In a robotic mower's wheel drive, a gearmotor has to sit exactly in line with a wheel shaft that runs in its own housing. This part joins the two.

- Datum: the gearbox's mounting face and axis.
- Gearbox: 42 mm across, centring boss 24.97 mm across and 2.5 mm high, four M4 threads on a 35 mm circle at 45°.
- Housing: recess 66 mm across and 3 mm deep, behind it a hollow 43 mm across and 7 mm deep with room for M4 cap heads (42 mm across all four, 4 mm high), four M3 threads on a 55 mm circle at 0°, 90°, 180° and 270°.
- A flat gasket covers the joint on the gearbox's side, so nothing may stand out there beyond the gearbox.
- Countersunk M3 heads are 6.7 mm across.
- Torque: 9 N m with the wheel stalled. The wheel's weight does not reach this part.
- Damp air; 8,000 a year.

Alignment decides the process. Rim, bore and face are turned from aluminium bar in one chucking, so they share an axis; the screw holes follow in a jig.

- The disc is 65.97 mm across, 0.03 mm under the recess, and its 25 mm bore takes the gearbox's boss with the same play.
- At 3 mm thick it fills the recess flush and covers the full height of the boss.
- Four 4.5 mm holes take the M4 screws from the far side. At 9 N m each carries 9,000 / (4 × 17.5) = 129 N.
- Four 3.4 mm holes take the M3 screws from the gearbox's side, at 82 N each. Their 7 mm countersinks sink the heads just below the face, so the gasket lies flat.
- Those countersinks begin 24 mm from the axis, 3 mm outside the gearbox, so a key reaches the screws with the motor already fitted.

CAD program (build123d, mm):

```python
"""Motor plate. Its rim fits the housing's recess and its bore the gearbox's boss; z = 0 is the gearbox's side."""

import math
from build123d import *

PLATE_D, PLATE_T, PLATE_PCD, PILOT_PLAY = 66, 3, 55, 0.03
GEAR_PCD = 35
GEAR_BOSS = 25


def polar(radius, count, start=0.0):
    return [(radius * math.cos(a), radius * math.sin(a)) for a in (math.radians(start + 360 * k / count) for k in range(count))]


PLATE_SCREWS = polar(PLATE_PCD / 2, 4)
GEAR_SCREWS, GEAR_SCREW_HOLE, PLATE_SCREW_HOLE, PLATE_SINK = polar(GEAR_PCD / 2, 4, 45), 4.5, 3.4, 7

with BuildPart() as plate:
    with BuildSketch():
        Circle((PLATE_D - PILOT_PLAY) / 2)
        Circle(GEAR_BOSS / 2, mode=Mode.SUBTRACT)
        with Locations(*GEAR_SCREWS):
            Circle(GEAR_SCREW_HOLE / 2, mode=Mode.SUBTRACT)
    extrude(amount=PLATE_T)
    with Locations(Plane.XY.rotated((180, 0, 0))):
        with Locations(*PLATE_SCREWS):
            CounterSinkHole(PLATE_SCREW_HOLE / 2, PLATE_SINK / 2, counter_sink_angle=90)

result = plate.part
```
